A connector is wanted between two toy beams that lie face to face, 0.1 mm apart, each 7.9 mm wide.

The first beam has a cross-shaped hole with slots 1.96 mm wide. It measures 4.73 mm between two gripping pads and 4.92 mm the other way. The connector must not turn in it, and should come out at a pull of about 11 N. The second beam has a round 4.9 mm hole and must be able to stand at any angle. The connector has to snap into it and pull out by hand. Both holes open to 6.2 mm over the last 0.8 mm at each face.

It may not stick out beyond either beam. Worst load: 6 N across the seam. Indoor use by children. Yearly need: 400,000.

One end must lock and the other must turn, so the piece is half cross axle, half snap pin, 15.8 long in all.

The cross end is solid, 4.8 over its tips, so the pads squeeze it by 0.07. Its blades are 1.9 thick and pass the 1.96 slots freely, which leaves the grip to the pads alone. The tip is chamfered to find the hole.

The round end is 4.8 across, hollow and slit 2 wide. Its two prongs close on the way in, and their sloping 0.4 lips open into the far recess. Small ribs, 4.98 across, stop rattle in the 4.9 hole. A collar, 5.9 by 1.6, sits in the recesses at the seam and sets the depth both ways.

Acetal gives the prongs a long spring life. The mould has a split cavity and one side core, and the gate sits on a flat of the collar, clear of the recess.

The model, in CadQuery:

```python
"""Axle pin."""

import cadquery as cq

PITCH = 8
RECESS_DEPTH = 0.8
PIN_D, PIN_BORE = 4.8, 3
COLLAR_D = 5.9
GATE_FLAT = 2.55  # a flat on the collar keeps the gate's stub clear of the beams' recesses
LIP, LIP_AT = 0.4, 7.5  # springs out into the far recess; it has no square ledge, so that fingers pull the kit apart again
SLIT_W, SLIT_FROM = 2, 1.2
RIB_D, RIB_W = 4.98, 0.6  # friction ribs
AXLE_D, BLADE = 4.8, 1.9


def axle_bar(start, end):
    """A cross axle."""
    length = end - start
    low = cq.Workplane("XY", origin=(0, 0, start))
    # chamfered ends lead it into a hole
    envelope = low.circle(AXLE_D / 2).extrude(length).faces("<Z").edges().chamfer(0.5)
    return (
        low.rect(PITCH, BLADE).extrude(length)
        .union(low.rect(BLADE, PITCH).extrude(length))
        .edges("|Z")
        .edges(cq.selectors.BoxSelector((-BLADE, -BLADE, start), (BLADE, BLADE, end)))
        .fillet(0.3)
        .intersect(envelope)
    )


r = PIN_D / 2
crest, tip = LIP_AT, PITCH - 0.1

pin = (
    cq.Workplane("XZ")
    .polyline([
        (0, -RECESS_DEPTH), (COLLAR_D / 2, -RECESS_DEPTH), (COLLAR_D / 2, RECESS_DEPTH),
        (r, RECESS_DEPTH), (r, tip - 0.2), (r - 0.1, tip), (0, tip),
    ])
    .close()
    .revolve(360, (0, 0, 0), (0, 1, 0))
)

# what the flat takes off the collar
gate_flat = (
    cq.Workplane("XY")
    .box(2 * COLLAR_D, COLLAR_D - GATE_FLAT, 2 * RECESS_DEPTH, centered=(True, False, True))
    .translate((0, GATE_FLAT, 0))
)
pin = pin.cut(gate_flat)

# friction ribs
rib_plane = cq.Workplane("XY", origin=(0, 0, RECESS_DEPTH))
rib_length = crest - LIP - 0.4 - RECESS_DEPTH
ribs = (
    rib_plane.rect(PITCH, RIB_W).extrude(rib_length)
    .intersect(rib_plane.circle(RIB_D / 2).extrude(rib_length))
)
pin = pin.union(ribs)

for s in (1, -1):  # each lip is a crescent, so that the closed prongs are round and pass the hole
    lip = (
        cq.Workplane("XZ", origin=(s * LIP, 0, 0))
        .polyline([(0, crest - 0.6), (r - 0.6, crest - 0.6), (r, crest), (r - 0.4, tip), (0, tip)])
        .close()
        .revolve(360, (0, 0, 0), (0, 1, 0))
    )
    pin = pin.union(lip)

bore = cq.Workplane(obj=cq.Solid.makeCone(PIN_BORE / 2, PIN_BORE / 2 + 0.1, tip))
pin = pin.cut(bore)

# the slit lets the two prongs close
slit = (
    cq.Workplane("XZ", origin=(0, 0, SLIT_FROM + PITCH / 2))
    .slot2D(PITCH, SLIT_W, 90)
    .extrude(PITCH, both=True)
)
pin = pin.cut(slit)

result = pin.union(axle_bar(0.1 - PITCH, -RECESS_DEPTH))
```
